An upright circuit board, 1.6 mm thick, stands beside a machine's stage on two supports, one at each end. Each support must:

- stand on a flat plate, held by a single M4 screw from below that shows 7 mm of thread; its axis is the datum;
- put the board's back 6 mm from that axis;
- take M3 x 6 screws through the board at 24, 69 and 114 mm above the plate;
- stay under 142 mm in height, where a top plate begins;
- bear 20 N at the highest screw, from a screwdriver pressed on the board;
- survive the board's removal at service, in dry clean air.

600 are needed a year.

A square bar does this with hardly any machining. With the foot screw in its middle, a 12 mm section puts the face exactly 6 mm from the axis. I saw 6061 bar to 122 mm, which leaves 8 mm above the top screw, and tap it in a jig.

The single foot screw has to hold against tipping. 20 N at 114 mm is 2.3 N m, and over half the foot, 6 mm, that needs 380 N of clamping, which an M4 gives easily. At the lowest cross hole the bending is 20 x 90 = 1,800 N mm on 216 mm³, 8 MPa.

The M3 holes are threaded right through the bar, so there is no blind end to clean, and the screws find 4.4 mm of thread behind the board. The foot's M4 thread is 14 mm deep. Tumbling takes off the saw's burrs before anodising.

The model, in build123d:

```python
"""Board post."""

from build123d import *

UP = (0, 0, 1)
LEFT = (-1, 0, 0)


def span(size, middle=0):
    return middle - size / 2, middle + size / 2


PITCH = {2: 0.4, 2.5: 0.45, 3: 0.5, 4: 0.7, 5: 0.8}
BASE_T = 10
STAGE_T = 8
STAGE_Z = BASE_T + STAGE_T
BOARD_POST_W = 12
BOARD_POST_H = 122
INTERFACE_Z = (42, 87, 132)


def seat(at, out, x_dir=None):
    """The place of a part whose own z axis points along out."""
    return Plane(origin=at, z_dir=out, x_dir=x_dir).location


def block(x, y, z, mode=Mode.ADD):
    with Locations((min(x), min(y), min(z))):
        Box(abs(x[1] - x[0]), abs(y[1] - y[0]), abs(z[1] - z[0]), align=Align.MIN, mode=mode)


def boss(points, along, d, length, mode=Mode.ADD):
    with Locations(*[seat(p, along) for p in points]):
        Cylinder(d / 2, length, align=(Align.CENTER, Align.CENTER, Align.MIN), mode=mode)


def bore(points, along, d, depth):
    """Through holes, or flat-bottomed ones."""
    boss(points, along, d, depth, Mode.SUBTRACT)


def drill(points, along, d, depth):
    """Blind holes that end in the drill's point."""
    bore(points, along, d, depth)
    with Locations(*[seat(Vector(p) + Vector(along) * depth, along) for p in points]):
        Cone(d / 2, 0, 0.3 * d, align=(Align.CENTER, Align.CENTER, Align.MIN), mode=Mode.SUBTRACT)


def tap(points, along, d, depth):
    """Blind tapped holes: the core hole runs three pitches past the thread."""
    drill(points, along, d - PITCH[d], depth + 3 * PITCH[d])
    bore(points, along, d, depth)


with BuildPart() as post:
    block(span(BOARD_POST_W), span(BOARD_POST_W), (0, BOARD_POST_H))
    tap([(0, 0, 0)], UP, 4, 14)
    bore([(BOARD_POST_W / 2, 0, z - STAGE_Z) for z in INTERFACE_Z], LEFT, 3, BOARD_POST_W)

result = post.part
```
